Two parallel rails form a turning beam with a work table at each end, and 2,000 cross members a year are needed to make each pair of rails act together. The rails are steel tubes, 22.2 mm wide and 60.3 mm high, with their inner faces at ±79.8 mm from the beam's middle plane; the members stand up to 260 mm apart. The last two at each end stand 73.9 mm either side of the table's axis. A sheet-metal box under each table is held by M5 × 25 screws, in holes tapped right through the rails 60 mm either side of that axis. Work set down on a table's end twists the beam with 200 N m about its length, a hard start pushes the table sideways with 350 N, and everything stands in paint mist.

Twist bends a cross member up and down, while a sideways push bends it in the horizontal plane. A closed tube resists both. I use the rails' own section, 22.2 × 60.3 mm with a 3 mm wall, in S235. Standing upright, it is as high as the rail and can be welded all round: with fillets on its two upright sides, and above and below with a groove weld, filled flush, where the rail's 4.5 mm rounded edges curve away from its end. The outermost member at each end of the beam has its outer side flush with the rails' ends, so there a butt weld takes the fillet's place.

If one member alone passed 100 N m to each rail, the stress would be 100,000 / 5,875 = 17 MPa. The sideways push gives 350 × 0.26 / 2 = 45.5 N m at a joint, or 45,500 / 3,085 = 15 MPa. Stiffness matters here more than strength.

The length is 159.55 mm, sawn square. There are no holes, so all ten in a beam are alike.

At the four members beside the tables the weld meets the holes of the box screws. These members begin 62.8 mm from the table's axis and the screw holes reach to 62.5 mm, so a 3 mm fillet runs over the holes in the rail's inner wall and would block M5 × 25 screws. I therefore ask the designer of the sheet-metal box for M5 × 12 screws. Through the box's 1.5 mm sheet they reach 10.5 mm into the rail, so they hold in its 3 mm outer wall and end 8.7 mm short of the inner one, where the weld fills the holes.

The part in build123d (millimetres):

```python
"""Rung."""

from build123d import *

INCH = 25.4
BEAM_H, BEAM_T, BEAM_WALL, BEAM_R = 2.375 * INCH, 0.875 * INCH, 3, 4.5
BEAM_W = 204
CUT = Mode.SUBTRACT


def box_tube(w, h, wall, r, length):
    """Along x about the origin, w along y."""
    with BuildPart() as tube:
        with BuildSketch(Plane.YZ):
            RectangleRounded(w, h, r)
            RectangleRounded(w - 2 * wall, h - 2 * wall, r - wall, mode=CUT)
        extrude(amount=length / 2, both=True)
    return tube.part


length = BEAM_W - 2 * BEAM_T

result = box_tube(BEAM_T, BEAM_H, BEAM_WALL, BEAM_R, length)
```
